Sizes are heights above the mounting plane, and distances up or down from the shaft's axis.

- Job: keep an earthed steel side plate at least 8 mm, through air, from the live terminals of a 1,000 V switch.
- It is clamped between the outer pole block and that plate. The block's side spans heights 8 to 56 (11 to 53 near its ends), and 95 mm up and down.
- The plate spans heights 21 to 53, also 95 mm up and down, with 8 mm corner radii.
- Terminals: heights 56 to 61, from 17 to 150 mm up and down, their edges 5 mm inboard of the block's side.
- Four M5 rods pass through at heights 31 and 43, 83 mm up and down.
- A 12 mm shaft turns at height 32. A 16 mm clip on it stops against the part's inner face.
- 3,000 a year, -60 to +40 °C.

With the plate straight against the block, its edge would be √(5² + 3²) = 5.8 mm from a terminal's corner, which is too close. A sheet that stands proud of both forces the path round its edge.

I take 2 mm phenolic laminate, which insulates and keeps its thickness under the rods' clamping. The outline is a plain rectangle, 59 x 190 mm, so it is routed from sheet and needs no tool.

The front edge is at height 67, 6 mm beyond the terminals. The back edge is level with the block's, at 8. The shortest air path left runs round the ends, at about 10.5 mm.

Rod holes are 5.5 mm. The shaft's hole is 13 mm, so the shaft never rubs, yet the 16 mm clip still finds a face to stop against.

The model, in CadQuery:

```python
"""Side insulator."""

import cadquery as cq

SIDES = (-1, 1)
SHAFT_U = 32
BLOCK_H = 190
BLOCK_D = 48
TIE_U = 37
TIE_V = 83
TIE_SPAN = 12
TIE_HOLE = 5.5
INSULATOR_T = 2
INSULATOR_U = 67

TIES = [(TIE_U + t * TIE_SPAN / 2, s * TIE_V) for s in SIDES for t in SIDES]
BACK_U = SHAFT_U - BLOCK_D / 2

result = (
    cq.Workplane("XY", origin=(BACK_U, 0, 0))
    .box(INSULATOR_U - BACK_U, BLOCK_H, INSULATOR_T, centered=(False, True, False))
    .edges("|Z and >X")
    .fillet(8)
    .edges("|Z and <X")
    .fillet(2)
    .faces(">Z")
    .workplane(origin=(0, 0, 0))
    .pushPoints(TIES)
    .hole(TIE_HOLE)
    .faces(">Z")
    .workplane(origin=(SHAFT_U, 0, 0))
    .hole(13)
)
```
